This is the plate between a drilling unit's barrel and its motor lantern. The barrel is 104 mm square, with M8 threads at ±40, ±40 from the axis. A 97.95 mm collar stands 6.2 mm out of the barrel's end and must be clamped down; air pushes it up with 1.4 kN. A 2 mm ring lies on the collar, and above it comes a 25 x 47 x 12 ball bearing, which has to end flush with the plate's top and stay put. The lantern is 140 mm square, with M8 threads in its underside at ±61, ±61 and two 5 mm holes on a 120 mm circle, at 0 and 180 degrees, for a round and a diamond pin that are pressed into the plate. Lantern and motor weigh about 22 kg, and peak torque is 12 N m. We make four a year.

The stack sets the thickness: an 8 mm recess below and a 12 mm bearing seat above make 20 mm. Collar and ring together measure 8.2 mm, so the plate clamps them and stays 0.2 mm clear of the barrel.

It is milled from 6061-T6 plate to the lantern's 140 mm square. The 98 mm recess centres on the collar, and the bearing seat is 46.98 mm, a press fit, so barrel and drive share one axis.

Four M8 screws hold the plate to the barrel and carry about 350 N each from the air. Their heads are sunk 9 mm, below the face that the lantern sits on. The lantern's own screws come up from underneath at ±61, where their 13 mm heads clear the barrel's side by 2.5 mm. Two 5 mm dowel holes, 10 mm deep, locate the lantern.

The part in build123d (millimetres):

```python
"""Drill deck."""

from math import cos, radians, sin
from build123d import *

UP = (0, 0, 1)
DOWN = (0, 0, -1)
RIGHT = (1, 0, 0)
REAR = (0, 1, 0)
PRESSED = 0.02
CUT = Mode.SUBTRACT
CLEAR = {3: 3.4, 4: 4.5, 5: 5.5, 6: 6.6, 8: 9, 10: 11, 12: 13.5}  # ISO 273
SINK = {3: 6.5, 4: 8, 5: 10, 6: 11, 8: 15, 10: 18, 12: 20}  # DIN 974


def polar(radius, angle, z=0):
    return (radius * cos(radians(angle)), radius * sin(radians(angle)), z)


def circle_of(diameter, count, z=0, first=0):
    return [polar(diameter / 2, first + 360 * k / count, z) for k in range(count)]


def grid(xs, ys, zs):
    many = lambda v: v if isinstance(v, (list, tuple, range)) else [v]
    return [(x, y, z) for x in many(xs) for y in many(ys) for z in many(zs)]


def both(half, middle=0):
    return (middle - half, middle + half)


def facing(point, way):
    across = REAR if abs(way[0]) > 0.9 else RIGHT if abs(way[0]) < 0.1 else UP
    return Plane(origin=tuple(point), x_dir=across, z_dir=tuple(way)).location


def block(xs, ys, zs, mode=Mode.ADD, radius=0, along=Axis.Z):
    """A box between these limits; its edges along one axis may be rounded."""
    solid = Solid.make_box(*(abs(b - a) for a, b in (xs, ys, zs)), Plane((min(xs), min(ys), min(zs))))
    add(solid.fillet(radius, solid.edges().filter_by(along)) if radius else solid, mode=mode)


def bosses(points, way, diameter, height, mode=Mode.ADD):
    with Locations(*[facing(p, way) * Pos(0, 0, height / 2) for p in points]):
        Cylinder(diameter / 2, abs(height), mode=mode)


def holes(points, way, diameter, depth, lead_in=0):
    """Holes into the face that looks along way."""
    bosses(points, way, diameter, -depth, CUT)
    if lead_in:
        with Locations(*[facing(p, way) * Pos(0, 0, -lead_in / 2) for p in points]):
            Cone(diameter / 2, diameter / 2 + lead_in, lead_in, mode=CUT)


def lifted(points, z):
    return [(x, y, z) for x, y, _ in points]


COLLAR_D = 98
COLLAR_T = 6
DECK_T = 20
STOP_RING_T = 2
TIE_SCREWS = grid(both(40), both(40), 0)
LANTERN = 140
LANTERN_SCREWS = grid(both(61), both(61), 0)


def deck_seats():
    """The collar's recess, the bearing seat and the clear holes for the barrel's screws."""
    holes([(0, 0, 0)], DOWN, COLLAR_D, COLLAR_T + STOP_RING_T, 0.5)
    holes([(0, 0, DECK_T)], UP, 47 - PRESSED, DECK_T, 0.5)
    holes(TIE_SCREWS, DOWN, CLEAR[8], DECK_T)


with BuildPart() as deck:
    block(both(LANTERN / 2), both(LANTERN / 2), (0, DECK_T), radius=6)
    deck_seats()
    holes(lifted(TIE_SCREWS, DECK_T), UP, SINK[8], 9)
    holes(LANTERN_SCREWS, DOWN, CLEAR[8], DECK_T)
    holes(circle_of(120, 2, DECK_T), UP, 5, 10)

result = deck.part
```
